- Needed: 30,000 a year, three to each joint motor.
- Job: planet wheel between a driving sun and a fixed ring; its pin turns the output.
- Sun: 12 teeth, module 0.5, 20°, profile shift +0.5. Ring: 81 teeth, no shift, tooth spaces 0.015 mm wider than standard. Planet axis 11.75 mm from the sun's.
- Backlash: 0.05 mm in each mesh.
- Bore: takes a drawn-cup needle bearing, 8 mm outside and 8 mm long, which asks for an N6 seat.
- Sides: hardened washers, 9 mm across, 8.3 mm apart.
- Room: a 19 mm round pocket in the carrier.
- Load at peak: 244 N on the teeth at each mesh, in both directions, 482 N on the bore; up to 980 rpm on the pin.
- Sun and ring are slid in endwise, blind. Greased for life.

With 81 teeth on the ring and an axis at 11.75 mm, the planet has 81 - 2 × 11.75/0.5 = 34 teeth. Its tip diameter is 18 mm, inside the 19 mm pocket.

A width of 8 mm matches the bearing and leaves 0.3 mm of end play. Root stress is about 244/(8 × 0.5 × 0.37) = 165 MPa. It reverses each time a tooth passes from sun to ring, and the flanks roll under load for life, so the gear is 16MnCr5, case-hardened.

The bore locates everything. The blank is turned, the teeth are hobbed on the bore, and after hardening bore and faces are ground. The bore is 7.99 mm nominal, within N6, and leaves 3.9 mm of steel under the roots to hold the thin cup round.

The teeth are thinned by 0.035 mm, which with the centre distance gives the backlash at the sun. At the ring, its wider spaces make it 0.035 + 0.015 = 0.05 mm. Tips have 0.3 mm chamfers at both ends, so the mating gears find their way in.

CAD program (build123d, mm):

```python
"""Planet."""

import math
from collections import namedtuple
from build123d import *

Bearing = namedtuple("Bearing", "bore outer width shoulder")
Gear = namedtuple("Gear", "module teeth shift backlash")
LEAD_IN = 0.3  # chamfer on seats and spigots
EDGE = 0.2  # broken edge
BEARING_FIT = 0.01  # interference of a pressed bearing ring
NEEDLE_BEARING = Bearing(4, 8, 8, 4.6)  # HK0408
PLANET = Gear(0.5, 34, 0, 0.035)
GEAR_W = 8


def polar(radius, angle):
    return radius * math.cos(math.radians(angle)), radius * math.sin(math.radians(angle))


def half_section(points):
    """The sketch that is revolved about z."""
    with BuildSketch(Plane.XZ) as section:
        Polygon(*[point[:2] for point in points], align=None)
        for radius, z, corner in (point for point in points if len(point) == 3):
            fillet(section.vertices().sort_by_distance((radius, z, 0))[0], corner)
    return section.sketch


def ring_section(bore, outer, width, inner_edge=0.0, outer_edge=0.0):
    """Half section of a plain ring on z = 0, with chamfers."""
    def side(radius, edge):
        return [(radius + edge, 0), (radius, abs(edge)), (radius, width - abs(edge)), (radius + edge, width)] if edge else [(radius, 0), (radius, width)]
    return half_section(side(outer / 2, -outer_edge) + side(bore / 2, inner_edge)[::-1])


def tip_radius(gear, addendum=1.0):
    return gear.module * (gear.teeth / 2 + gear.shift + addendum)


def flank(gear, addendum=1.0, dedendum=1.25):
    """One 20 degree involute from its foot to the tip, as (radius, degrees from the tooth's middle)."""
    pressure = math.radians(20)
    base = gear.module * gear.teeth / 2 * math.cos(pressure)
    half = (math.pi / 2 + 2 * gear.shift * math.tan(pressure) - gear.backlash / gear.module) / gear.teeth + math.tan(pressure) - pressure
    first, last = (math.sqrt(max((r / base) ** 2 - 1, 0)) for r in (tip_radius(gear, -dedendum), tip_radius(gear, addendum)))
    rolls = [math.sqrt(first**2 + (last**2 - first**2) * k / 4) for k in range(5)]
    return [(base * math.hypot(1, roll), math.degrees(half - roll + math.atan(roll))) for roll in rolls]


def gear_outline(gear, addendum=1.0, dedendum=1.25, start=0.0):
    """A spur gear with a tooth at the angle start."""
    points, root, pitch = flank(gear, addendum, dedendum), tip_radius(gear, -dedendum), 360 / gear.teeth
    (foot, foot_angle), (tip, tip_angle) = points[0], points[-1]
    with BuildSketch() as outline:
        with BuildLine():
            for middle in (start + k * pitch for k in range(gear.teeth)):
                for side in (-1, 1):
                    Spline(*[polar(radius, middle + side * angle) for radius, angle in points])
                    if foot > root + 0.001:
                        Line(polar(root, middle + side * foot_angle), polar(foot, middle + side * foot_angle))
                CenterArc((0, 0), tip, middle - tip_angle, 2 * tip_angle)
                CenterArc((0, 0), root, middle + foot_angle, pitch - 2 * foot_angle)
        make_face()
    return outline.sketch


PLANET_BORE = NEEDLE_BEARING.outer - BEARING_FIT

with BuildPart() as planet:
    extrude(gear_outline(PLANET), GEAR_W, dir=(0, 0, 1))
    revolve(ring_section(PLANET_BORE, 2 * (tip_radius(PLANET) + EDGE), GEAR_W, LEAD_IN, LEAD_IN + EDGE), Axis.Z, mode=Mode.INTERSECT)  # the bore, and lead-ins on the teeth

result = planet.part
```
